- Job: hold a robot vacuum's roller in its frame from below, keep cords out, and come off by hand for cleaning.
- Datum: roller axis at the robot's middle; x left, y rearward, z up. The floor is at z −19.
- Roller: 38 mm diameter, x −77 to 69, up to 1,200 rpm. At x ±25 it has grooves 4 wide, down to 25.4 diameter.
- Frame above: a 2 mm flange with its underside at z 0. Slots 10.6 long at x ±48 have their outer edges at y ±25.55.
- Right end: bearing cap with an 18 × 18 × 2.4 plate, x −82.9 to −80.5, on a 10.4 neck; hold its lower half.
- Left end: fixed 20 mm drive collar, x 71 to 74.4; there the wider gear case begins, and the guard must end short of it.
- It carries a rubber strip, 150 × 10 × 1, that must reach the floor behind the roller.
- Chassis opening: x −87.5 to 89.2, y −28.5 to 27.6.
- 100,000 a year; dust, hair, grit.

The guard must grip the roller's bearing and still come off without tools, so it is one ABS moulding with its own snaps.

- **Shell:** a half drum of 20.5 mm inner radius clears the roller by 1.5 mm. It is cut off 3.5 mm above the floor, which leaves a mouth about 27 mm wide.
- **Hooks:** four arms, 1.2 mm thick and free to bend over 10 mm, reach through the flange's slots. Their 0.7 mm barbs have 45° ramps, so a pull frees them. The strain is 1.5 × 1.2 × 0.65 / 10² = 1.2 %, about half of ABS's yield strain, which it stands many times.
- **Bearing pocket:** 2.8 mm wide for the 2.4 mm plate. With the guard off, the cap is free to drop.
- **Bars:** two, 2 mm wide, cross the mouth in the roller's grooves with 1 mm each side.
- **Strip's land:** a flat at 50° behind the mouth, about 7 mm long, for glue.

The mould's cavity rises in front of each hook to form its barb, so the hooks need no slides.

CAD program (FreeCAD, mm):

```python
"""Roller guard. The origin is on the floor at the robot's centre; the roller's axis lies at y 10, z 19."""

import FreeCAD as App
import Part
from FreeCAD import Vector
from math import cos, radians, sin, tan

DRAFT = 0.6                      # on every moulded wall over 2 high
LEAN = tan(radians(DRAFT))
SIDES = (1, -1)                  # left, right
RAMP = 0.7
ROLLER_Y = 10
ROLLER_R = 19
HOOD_R = 20.5
HOOD_RIGHT = -78
HOOD_LEFT = 72
CASE_X = 74.4
GUARD_LOW, GUARD_HOOK_X, GUARD_BAR_X, GUARD_CATCH = 3.5, 48, 25, ROLLER_R + 2.05
SCRAPER_Y = 26.4
SCRAPER_SLOPE = 50
SCRAPER_LAND = 6.3


def prism(points, a, b, axis):
    """The outline drawn from level a to level b. Along X it is in (y, z), along Y in (x, z)."""
    if axis == "X":
        corners, way = [Vector(a, u, v) for u, v in points], Vector(b - a, 0, 0)
    else:
        corners, way = [Vector(u, a, v) for u, v in points], Vector(0, b - a, 0)
    return Part.Face(Part.makePolygon(corners + corners[:1])).extrude(way)


def block(x0, x1, y0, y1, z0, z1):
    """A block of full size at level z0, narrowing by the draft toward z1."""
    lean = abs(z1 - z0) * LEAN
    front = prism([(x0, z0), (x1, z0), (x1 - lean, z1), (x0 + lean, z1)], y0 - 1, y1 + 1, "Y")
    side = prism([(y0, z0), (y1, z0), (y1 - lean, z1), (y0 + lean, z1)], x0 - 1, x1 + 1, "X")
    return front.common(side)


def rod(y, z, d, a, b):
    """A round rod of diameter d along X, from a to b."""
    return Part.makeCylinder(d / 2, b - a, Vector(a, y, z), Vector(1, 0, 0))


def hook(root, catch, width, thick, ramp):
    """A snap arm behind x = 0 from level root, with a barb toward +x at level catch."""
    lean = (catch - root) * LEAN
    crest = catch + ramp
    tip = crest + 2.4
    side = [(-thick - lean, root), (-lean, root), (0, catch), (ramp, crest), (ramp, crest + 0.4), (-0.3, tip), (0.03 - thick, tip)]
    return prism(side, -width, width, "Y").common(block(-4, 4, -width / 2 - lean, width / 2 + lean, root, tip))


GUARD_HOOKS = [App.Placement(Vector(s * GUARD_HOOK_X, ROLLER_Y + k * 25.5, 0), App.Rotation(Vector(0, 0, 1), 90 * k))
               for s in SIDES for k in SIDES]


def hood(radius, x0, x1, end):
    """Half a drum round the roller, from its axis to the level end, with drafted end faces."""
    drum = rod(ROLLER_Y, ROLLER_R, 2 * radius, x0 - 1, x1 + 1)
    return drum.common(block(x0, x1, ROLLER_Y - 30, ROLLER_Y + 30, ROLLER_R, end))


def cap_seat():
    """Half the pocket for the roller's bearing cap, outside and inside."""
    return (block(HOOD_RIGHT - 7, HOOD_RIGHT - 1, ROLLER_Y - 11.2, ROLLER_Y + 11.2, ROLLER_R, ROLLER_R - 11),
            block(HOOD_RIGHT - 5.1, HOOD_RIGHT - 2.3, ROLLER_Y - 9.2, ROLLER_Y + 9.2, ROLLER_R, ROLLER_R - 9.1))


def roller_ways():
    """Where the bearing cap and the drive pass the end walls."""
    return [rod(ROLLER_Y, ROLLER_R, 12.4, HOOD_RIGHT - 3, HOOD_RIGHT + 1),
            rod(ROLLER_Y, ROLLER_R, 20.3, HOOD_LEFT - 1, CASE_X + 1)]


y, z = ROLLER_Y, ROLLER_R
seat, pocket = cap_seat()
part = hood(HOOD_R + 2, HOOD_RIGHT - 2, CASE_X - 0.2, GUARD_LOW).fuse(seat)

foot = prism([(-6.5, 9), (-0.2, 9), (-0.2, 11), (-2.8, 11), (-2.9, z), (-6.5, z)], -7, 7, "Y")
foot = foot.common(block(-8, 2, -5.7, 5.7, z, 9))
arm = hook(9, GUARD_CATCH, 10, 1.2, RAMP)
for p in GUARD_HOOKS:
    part = part.fuse(foot.transformed(p.toMatrix())).fuse(arm.transformed(p.toMatrix()))

reach = SCRAPER_LAND + 0.8
edge = (SCRAPER_Y + reach * cos(radians(SCRAPER_SLOPE)), GUARD_LOW + reach * sin(radians(SCRAPER_SLOPE)))
land = [(SCRAPER_Y, GUARD_LOW), edge, (y + HOOD_R + 1.4, z - 3), (y + 12, GUARD_LOW)]   # for the scraper
part = part.fuse(prism(land, -90, 90, "X").common(block(HOOD_RIGHT - 1, CASE_X - 1.2, y, y + 30, z, GUARD_LOW)))
part = part.removeSplitter()

for tool in [hood(HOOD_R, HOOD_RIGHT, HOOD_LEFT, 0), pocket] + roller_ways():
    part = part.cut(tool)

for s in SIDES:   # bars that keep cords and fringes out
    part = part.fuse(Part.makeBox(2, 32, 2, Vector(s * GUARD_BAR_X - 1, y - 16, GUARD_LOW)))

result = part.removeSplitter()
Part.show(result)
```
